This arm carries a hub-motor wheel on an indoor robot and lets it follow the floor, 17 mm down and 10 mm up. From the axle's centre, its 10 mm pivot pin lies 126 mm ahead and 27 mm below, in two flanged bushes of 12 mm outside diameter between plates 42.6 mm apart. A vertical spring, 28 mm across, stands on it 46 mm ahead and 2 mm below the axle's centre. The motor's fixed axle is 15 mm round with two flats 12 mm apart, which slope down 14° towards the front. It must come out downwards without the pivot being undone; a 46 × 40 mm block with four M5 screws on 30 × 24 mm closes it in from below. The motor reacts with up to 12 N m, and the tyre, 54 mm to the side of the arm's middle, with up to 300 N when a sill lifts the robot. We need 4,000 a year.

Axle and pivot lie almost on a line sloping at 14°, so a straight piece of 40 × 20 mm flat bar does the job, sawn and milled from 6061-T6.

The axle's seat is a 15 mm slot from below with a flat roof, which takes the motor's torque on the upper flat. The arm's underside stops 0.3 mm short of the lower flat, so the block grips the axle before it meets the arm. The M5 threads run right through.

The spring's seat, 30 mm across, is cut at 14° to the bar, so it lies level when the arm slopes. At its deep edge 11 mm of metal remains. The 8.3 mm roof over the axle is stressed most, and chiefly by the block's screws, as the block never meets the arm. At the usual 5.5 N m each screw pulls with about 5.5 kN; two on each side, 10.5 mm out from the flat's edge, would bend the roof with 250 MPa, more than the 240 MPa at which the bar may yield. So the screws must be tightened to only 2.5 N m, with thread lock: that makes 114 MPa and still grips the axle with 10 kN. To this, 300 N × 8 mm and the motor's 12 N m add 31 MPa, and the tyre's offset twists the roof with about 20 MPa. That leaves room for a 42 × 22 mm pocket, 14 mm deep, between spring and pivot. The nose is round about a 12 mm bore, chamfered 0.4 mm so that the bushes start straight.

The part in build123d (millimetres):

```python
"""Swing arm."""

import functools
import math
from build123d import *

LEAD_IN = 0.4
AXLE_D = 15
AXLE_FLATS = 12
ARM_TAIL = -25
ARM_W = 40
ARM_H = 20
ARM_UNDER = -5.7
ARM_SLOPE = 14
PIVOT_X = 129
PIVOT_BUSH_D = 12
ARM_TOP, PIVOT = ARM_UNDER + ARM_H, (PIVOT_X, ARM_UNDER + ARM_H / 2)
SPRING_ALONG = 45
SPRING_D = 28
SPRING_SINK = 5
CLAMP_SCREWS = (30, 24)


def tan(degrees):
    return math.tan(math.radians(degrees))


def grid(dx, dy, at=(0, 0)):
    return [(at[0] + i * dx / 2, at[1] + j * dy / 2) for i in (1, -1) for j in (1, -1)]


def box_points(x0, x1, y0, y1):
    return [(x0, y0), (x1, y0), (x1, y1), (x0, y1)]


def outline(points, radii=0, inset=0):
    """An anticlockwise polygon with rounded corners, moved inward by inset."""
    points = [Vector(*p) for p in points]
    radii = radii if isinstance(radii, (list, tuple)) else [radii] * len(points)
    corners = []
    for before, here, after, radius in zip(points[-1:] + points, points, points[1:] + points[:1], radii):
        a, b = (here - before).normalized(), (after - here).normalized()
        turn = math.atan2(a.cross(b).Z, a.dot(b))
        inward = Vector(-a.Y - b.Y, a.X + b.X).normalized()
        here += inward * (inset / math.cos(turn / 2))
        radius = radius and max(radius - inset * math.copysign(1, turn), 0.8)
        reach = radius * math.tan(abs(turn) / 2)
        corners.append((here - a * reach, here + inward * math.copysign(radius / math.cos(turn / 2) - radius, turn), here + b * reach))
    edges = []
    for (start, middle, end), following in zip(corners, corners[1:] + corners[:1]):
        if (end - start).length > 1e-6:
            edges.append(Edge.make_three_point_arc(start, middle, end))
        edges.append(Edge.make_line(end, following[0]))
    return Face(Wire(edges))


def block(x0, x1, y0, y1, z0, z1):
    return Solid.make_box(abs(x1 - x0), abs(y1 - y0), abs(z1 - z0), Plane((min(x0, x1), min(y0, y1), min(z0, z1))))


def pegs(spots, d, z0, z1, draft=0, plane=Plane.XY):
    """Round bosses or holes of diameter d at z0, which widen toward z1 by the draft."""
    height, way = abs(z1 - z0), plane.z_dir * math.copysign(1, z1 - z0)
    roots = [Plane(plane.from_local_coords((*spot, z0)), z_dir=way) for spot in spots]
    return [Solid.make_cone(d / 2, d / 2 + height * tan(draft), height, root) if draft else Solid.make_cylinder(d / 2, height, root) for root in roots]


def holes(spots, d):
    """Round holes for the open sketch."""
    return [Pos(*spot) * Face(Wire.make_circle(d / 2)) for spot in spots]


ARM_POCKET, ARM_POCKET_R, SPRING_SEAT_D = (70, 112, 22, 14), 6, SPRING_D + 2  # the pocket: from, to, width, depth


@functools.cache
def make_swing_arm():
    """About the axle's centre, along its own length; the axle is clamped into it from below, and the spring's seat is level when it slopes."""
    with BuildPart() as arm:
        with BuildSketch(Plane.XZ):
            add(outline(box_points(ARM_TAIL, PIVOT_X, ARM_UNDER, ARM_TOP)))
            add(holes([PIVOT], ARM_H))
        extrude(amount=ARM_W / 2, both=True)
        # seats for the axle and the spring, and a pocket that saves weight
        add(block(-AXLE_D / 2, AXLE_D / 2, -ARM_W, ARM_W, ARM_UNDER, AXLE_FLATS / 2), mode=Mode.SUBTRACT)
        with BuildSketch(Plane.XY.offset(ARM_UNDER)):
            add(outline(box_points(*ARM_POCKET[:2], -ARM_POCKET[2] / 2, ARM_POCKET[2] / 2), ARM_POCKET_R))
        extrude(amount=ARM_POCKET[3], mode=Mode.SUBTRACT)
        with BuildSketch(Plane((SPRING_ALONG, 0, ARM_TOP - SPRING_SINK), z_dir=(-tan(ARM_SLOPE), 0, 1))):
            Circle(SPRING_SEAT_D / 2)
        extrude(amount=ARM_H, mode=Mode.SUBTRACT)
        with Locations([(*spot, ARM_TOP) for spot in grid(*CLAMP_SCREWS)]):
            Hole(5 / 2)
        add(pegs([PIVOT], PIVOT_BUSH_D, -ARM_W, ARM_W, 0, Plane.XZ), mode=Mode.SUBTRACT)
        chamfer([e for e in arm.edges().filter_by(GeomType.CIRCLE) if abs(e.arc_center.Y) > ARM_W / 2 - 1 and e.is_closed], LEAD_IN)
    return arm.part


result = make_swing_arm()
```
